- Dark grille over the air outlet in each flank of a white robot housing. Users lift the robot by this flank, so fingers must stay out.
- Datum: middle of the ledge at the foot of the flank's wall.
- Wall behind: curved to a 240 mm radius at the ledge, hollow as seen from outside, and leaning 20° inward as it rises. Its plain height is about 15 mm in the middle and 10 mm at 46 mm to either side.
- Opening in the wall: 44 mm wide, from the ledge to 12.7 mm up. Wall thickness 2.2 mm.
- Air: 2 L/s, damp; it may lose a few hundred pascals here.
- 120,000 a year.

Two litres a second must leave through gaps too narrow for a finger. Five slots, 1.9 mm wide at the foot and 2.7 mm at the head, give about 113 mm². The mean speed in them is 0.002 / 0.000113 = 18 m/s, a velocity pressure of about 190 Pa. Past the slots' sharp inner edges the air contracts to about 0.65 of their area, so the loss is about 190 / 0.65² = 450 Pa, still a few hundred.

The part is a 1.6 mm shell that follows the wall's curve and lean, so it can be bonded flat against it. It is 93 mm long, far wider than the opening, which leaves a broad bonding area at each side. Its arched top follows the falling height of the wall.

Two lugs on the back reach into the opening and locate it while the adhesive sets. It is moulded in black ABS. All slots run in one direction, straight out of the flank, so a plain two-part mould forms them. The outer edge is rounded by 0.6 mm for the hand.

CAD program (build123d, mm):

```python
"""Vent insert. The brief's datum lies at (0, SCOOP_Y, LEDGE_Z); +y points out of the flank and z up."""

import math
from build123d import *

def tan(degrees):
    return math.tan(math.radians(degrees))


def cos(degrees):
    return math.cos(math.radians(degrees))


DRAFT = 1
LEDGE_Z = 67.7
SCOOP_Y = 31.3
SCOOP_R = 240
SCOOP_LEAN = 20
VENT_L, VENT_T, VENT_END_Z, VENT_TOP_Z, VENT_ROUND = 93, 1.6, 77, 82, 0.6
VENT_HOLE_L, VENT_HOLE_Z = 44, 80.4  # opening behind the insert
SLOT_W, SLOT_Z, SLOT_PITCH = (1.9, 2.7), (71, 80.2), (7.7, 9.1)  # at the round foot and at the square head
UPRIGHT = (Align.CENTER, Align.CENTER, Align.MIN)


def scoop(sink, floor=LEDGE_Z):
    """The finger scoop of the +y flank, with its wall sunk by so much."""
    foot = SCOOP_R + sink / cos(SCOOP_LEAN) + (floor - LEDGE_Z) * tan(SCOOP_LEAN)
    with BuildPart() as cut:
        with Locations((0, SCOOP_Y + SCOOP_R, floor)):
            Cone(foot, foot + 35 * tan(SCOOP_LEAN), 35, align=UPRIGHT)
        Box(220, 160, 300, mode=Mode.INTERSECT)
    return cut.part


foot = LEDGE_Z + 0.1
with BuildPart() as insert:
    with BuildSketch(Plane.XZ) as face:
        with BuildLine():
            head = ThreePointArc((-VENT_L / 2, VENT_END_Z), (0, VENT_TOP_Z), (VENT_L / 2, VENT_END_Z))
            Polyline(head @ 1, (VENT_L / 2 - 0.7, foot), (0.7 - VENT_L / 2, foot), head @ 0)
        make_face()
        fillet(face.vertices().group_by(Axis.Y)[-1], 2.5)
    extrude(amount=-50)
    add(scoop(0, LEDGE_Z - 3), mode=Mode.INTERSECT)
    add(scoop(-VENT_T, LEDGE_Z - 4), mode=Mode.SUBTRACT)
    fillet(insert.faces().sort_by(SortBy.AREA)[-2:].sort_by(Axis.Y)[-1].edges().filter_by(lambda edge: edge.center().Z > foot + 0.05), VENT_ROUND)
    with BuildSketch(Plane.XZ):
        with Locations((0, foot)):
            RectangleRounded(VENT_L - 1.2, 8, 1, align=(Align.CENTER, Align.MIN))
        with Locations((0, foot + 1)):
            Rectangle(VENT_L + 2, VENT_TOP_Z - foot, align=(Align.CENTER, Align.MIN))
    extrude(amount=-50, mode=Mode.INTERSECT)
    # two lugs that locate it in the opening
    with BuildSketch(Plane.XZ.offset(1 - SCOOP_Y)):
        with Locations((0, VENT_HOLE_Z - 4.8)), GridLocations(VENT_HOLE_L - 2.3, 0, 2, 1):
            Rectangle(1.6, 3)
    extrude(amount=2.6, taper=DRAFT)
    with BuildSketch(Plane.XZ):
        for k in range(-2, 3):
            low, high = ([(k * pitch + s * wide / 2, z) for s in (-1, 1)] for pitch, wide, z in zip(SLOT_PITCH, SLOT_W, SLOT_Z))
            with BuildLine():
                Polyline(low[1], high[1], high[0], low[0])
                TangentArc(low[0], low[1], tangent=Vector(low[0]) - Vector(high[0]))
            make_face()
    extrude(amount=-50, mode=Mode.SUBTRACT)

result = insert.part
```
